Under the front of an ice maker's water tank, this part carries the tank and ties it to the steel base. The base's top face has two 3.9 mm holes, 110 mm apart; the tank ends in two 7 mm bosses with 2.8 mm pilot holes, also 110 mm apart, 45.5 mm above the base and 20 mm further back, and the tank's insulation begins 50 mm above the base. A full tank with ice in it and a jug resting on its edge presses down with up to 70 N, spills may reach the part, and one goes into each of 100,000 machines a year.

The two rows of holes are 20 mm apart front to back, which suits a Z: an upright web with one lip forward on the base and one lip back under the tank. Neither lip covers the other, so a screwdriver reaches the upper screws from below before the tank goes in.

It is pressed from 1 mm galvanised steel with two folds. The web stands midway, 10 mm from each row. Over the full 140 mm width, 70 N × 10 mm / (140 × 1² / 6) gives 30 MPa at the fold, well within mild steel.

The upper lip has 3.9 mm clearance holes, as the tank's bosses take the thread. The lower lip is screwed from under the base, so its 2.7 mm pilot holes have collars 1.1 mm high for more thread. The lips are 17 mm deep from the web's middle.

The part in FreeCAD (millimetres):

```python
"""Tank stay, drawn in its place in the machine: Z = 0 is the countertop, the base's top face is at FLOOR (18.5), and the machine's front is toward -Y."""

import FreeCAD as App
import Part
from FreeCAD import Vector

BASE_Z = 17.5
SHEET = 1
FLOOR = BASE_Z + SHEET
STAY_HALF, STAY_Y, STAY_TOP, STAY_LIP = 70, -130, 64, 17
STAY_FEET, STAY_SCREWS = [[(s * 55, STAY_Y + y) for s in (-1, 1)] for y in (-10, 10)]
COLLAR = 1.1
PILOT = 2.7
CLEAR = 3.9


def collar(places):
    """Sheet drawn up round a pilot hole, which doubles the thread that a tapping screw finds."""
    return [Part.makeCylinder((PILOT + SHEET) / 2, COLLAR, Vector(x, y, FLOOR + SHEET)) for x, y in places]


# The web's two faces: "back" is the one toward the machine's front, "front" the one toward its rear
back, front = STAY_Y - SHEET / 2, STAY_Y + SHEET / 2
profile = [
    (STAY_Y - STAY_LIP, FLOOR),
    (front, FLOOR),
    (front, STAY_TOP - SHEET),
    (STAY_Y + STAY_LIP, STAY_TOP - SHEET),
    (STAY_Y + STAY_LIP, STAY_TOP),
    (back, STAY_TOP),
    (back, FLOOR + SHEET),
    (STAY_Y - STAY_LIP, FLOOR + SHEET),
]
outline = Part.makePolygon([Vector(-STAY_HALF, y, z) for y, z in profile + profile[:1]])
part = Part.Face(outline).extrude(Vector(2 * STAY_HALF, 0, 0))

# Bends: inside radius SHEET, outside radius 2 * SHEET
for y, z, radius in (
    (back, FLOOR + SHEET, SHEET),
    (front, FLOOR, 2 * SHEET),
    (front, STAY_TOP - SHEET, SHEET),
    (back, STAY_TOP, 2 * SHEET),
):
    corner = [e for e in part.Edges if e.CenterOfMass.isEqual(Vector(0, y, z), 1e-4)]
    part = part.makeFillet(radius, corner)

part = part.fuse(collar(STAY_FEET))
for d, places in ((PILOT, STAY_FEET), (CLEAR, STAY_SCREWS)):
    part = part.cut([Part.makeCylinder(d / 2, STAY_TOP, Vector(x, y, 0)) for x, y in places])

result = part
Part.show(result)
```
